A disc brake holds the gripper of a lifting arm against turning, and its caliper needs a seat on the swivel's fixed housing, a 108 mm round steel tube. From the housing's axis, the caliper's carrier covers 136 to 168 mm and is 56 mm wide; two M8 screws hold it, 152 mm out and 16 mm to either side. The seat faces down, 45 mm above the middle of the disc. Braking drags the caliper sideways with 3.2 kN at 119 mm from the axis. A stop block, 30 mm wide, also fits under the seat, from the housing out to 101 mm. Keep within 200 mm of the axis. We build 30 a year for indoor use.

The seat is a level plate that grips the housing's side with a matching curve. It is laser-cut from 10 mm S235 and welded on; the cut-out has the housing's own 54 mm radius, so the plate finds its distance from the axis by itself. It can still slide up, down and round the housing, so a jig holds its height and direction for welding.

It is 64 mm wide and reaches 185 mm from the axis, so the carrier lies fully on it. Two 9 mm holes take the M8 screws and leave some play to line up the caliper.

The drag bends the plate sideways with 3.2 kN x 65 mm = 208 N m at the housing: 30 MPa. Acting 50 mm below the plate's middle, it also twists it with 160 N m, about 83 MPa in shear. That twist is the reason for 10 mm, as thickness counts squared.

The model, in FreeCAD:

```python
"""Swivel bracket."""

import FreeCAD as App
import Part
from FreeCAD import Vector

RIB = 10
CLEAR = {5: 5.5, 6: 6.6, 8: 9, 10: 11, 12: 13.5, 16: 17.5}
SWIVEL_HOUSING = 108
ARM_DISC = 260
CALIPER_BITE = 25
CALIPER_SCREWS = [(47, -16), (47, 16)]
ARM = 70
BRACKET_R = 185
ARM_CALIPER_R = ARM_DISC / 2 - CALIPER_BITE

ARM_CALIPER_SCREWS = [(ARM_CALIPER_R + x, y) for x, y in CALIPER_SCREWS]

bracket = Part.makeBox(BRACKET_R, ARM - 6, RIB, Vector(0, -ARM / 2 + 3, 0))
corners = [e for e in bracket.Edges
           if abs(e.CenterOfMass.x - BRACKET_R) < 0.001 and abs(e.CenterOfMass.z - RIB / 2) < 0.001]
bracket = bracket.makeFillet(5, corners)

# The housing's seam faces away from the arm, so its wall stays one face
housing = Part.makeCylinder(SWIVEL_HOUSING / 2, RIB + 2, Vector(0, 0, -1))
housing.rotate(Vector(0, 0, 0), Vector(0, 0, 1), 180)
bracket = bracket.cut(housing)
for x, y in ARM_CALIPER_SCREWS:
    bracket = bracket.cut(Part.makeCylinder(CLEAR[8] / 2, RIB + 2, Vector(x, y, -1)))

result = bracket.removeSplitter()
Part.show(result)
```
